- Turned by a handwheel, it moves a torch slide along a toothed round bar, about 38 mm a turn.
- Datum: the bar's centre plane, measured along the pinion's axis.
- Bars: 22 or 28 mm across, module 1, 20°, teeth cut 2.25 mm deep. The pinion's axis is 5.35 mm from the bar's skin.
- Holder: a 15 mm pocket with its floor at -6.5 mm, and below it an 8 mm hole down to -13.5 mm.
- Brass bush: 8 mm bore, from +9 to +32 mm.
- Handwheel: 8 mm bore from +32.8 to +51.8 mm, with a 3 mm cross pin at +40 mm.
- Hand torque: 0.3 N m.
- Spatter and grit; no regular greasing.
- 8,000 a year.

Thirty-eight millimetres a turn at module 1 means 12 teeth. At 20° anything below 17 teeth is undercut, so I shift the profile outward by 0.3 mm, which just cures it: (17 - 12) / 17 = 0.29. The tips come to 14.6 mm and still pass into the 15 mm pocket.

Shaft and teeth are one piece of C45, turned and then hobbed. The toothed part runs from -6 to +9 mm. The larger bar's teeth are 10.4 mm wide at the pitch line, so they are covered. The ends of the toothed part also locate the pinion, between the pocket's floor and the bush, with 0.5 mm of float.

Below is a 7.9 mm journal, and above a 7.95 mm shaft up to +50 mm, with the pin hole at +40 mm. Supported on both sides, the pinion can't lean away from the rack. The tooth force is 0.3 N m / 6 mm = 50 N.

The part in CadQuery (millimetres):

```python
"""Rack pinion."""

from math import acos, cos, degrees, pi, radians, sin, tan
import cadquery as cq

SIDES = (-1, 1)


def polar(radius, angle):
    return (radius * cos(radians(angle)), radius * sin(radians(angle)))


play = 0.05
module, pressure_angle, backlash = 1, 20, 0.12
tooth_pitch = pi * module
pinion_teeth, pinion_shift, pinion_low = 12, 0.3, -6
bush_end = 9
handwheel_pin = 40
edge = 0.4
journal_r = 7.9 / 2
rim_r = (pinion_teeth + 2 + 2 * pinion_shift) * module / 2
shaft_r = (8 - play) / 2
pinion_outline = [
    (0, -12),
    (journal_r - edge, -12),
    (journal_r, -12 + edge),
    (journal_r, pinion_low),
    (rim_r - edge, pinion_low),
    (rim_r, pinion_low + edge),
    (rim_r, bush_end - edge),
    (rim_r - edge, bush_end),
    (shaft_r, bush_end),
    (shaft_r, 50 - edge),
    (shaft_r - edge, 50),
    (0, 50),
]


def gear_sketch(plane, teeth, shift=0):
    """Involute teeth, one of them on +x, drawn a little past the blank's rim."""
    pitch_r = teeth * module / 2
    base, root, tip = pitch_r * cos(radians(pressure_angle)), pitch_r + (shift - 1.25) * module, pitch_r + (shift + 1.1) * module
    involute = lambda r: tan(acos(min(base / r, 1))) - acos(min(base / r, 1))
    thick = tooth_pitch / 2 + 2 * shift * module * tan(radians(pressure_angle)) - backlash
    half = lambda r: degrees(thick / 2 / pitch_r + involute(pitch_r) - involute(r))
    foot = max(base, root + 0.35)
    flank = [(root, half(foot) + degrees(0.15 / root)), *[(r, half(r)) for r in (foot, (foot + tip) / 2, tip)]]
    sketch = plane.moveTo(*polar(root, -flank[0][1]))
    for k in range(teeth):
        a, b = ([polar(r, 360 * k / teeth + s * turn) for r, turn in flank] for s in SIDES)
        sketch = (
            sketch.lineTo(*a[1])
            .threePointArc(a[2], a[3])
            .lineTo(*b[3])
            .threePointArc(b[2], b[1])
            .lineTo(*b[0])
            .lineTo(*polar(root, 360 * (k + 1) / teeth - flank[0][1]))
        )
    return sketch.close()


def cut_teeth(blank, teeth, low, high, shift=0):
    """Takes the gaps out of a turned blank between two heights."""
    plane = cq.Workplane("XY", origin=(0, 0, low))
    gear = gear_sketch(plane, teeth, shift).extrude(high - low)
    gaps = plane.circle(teeth * module / 2 + 3).extrude(high - low).cut(gear)
    return blank.cut(gaps)


pinion = cq.Workplane("XZ").polyline(pinion_outline).close().revolve(360, (0, 0, 0), (0, 1, 0))
pinion = cut_teeth(pinion, pinion_teeth, pinion_low - 1, bush_end + 1, pinion_shift)
pinion = pinion.cut(cq.Workplane("YZ", origin=(0, 0, handwheel_pin)).circle(3 / 2).extrude(4, both=True))

result = pinion
```
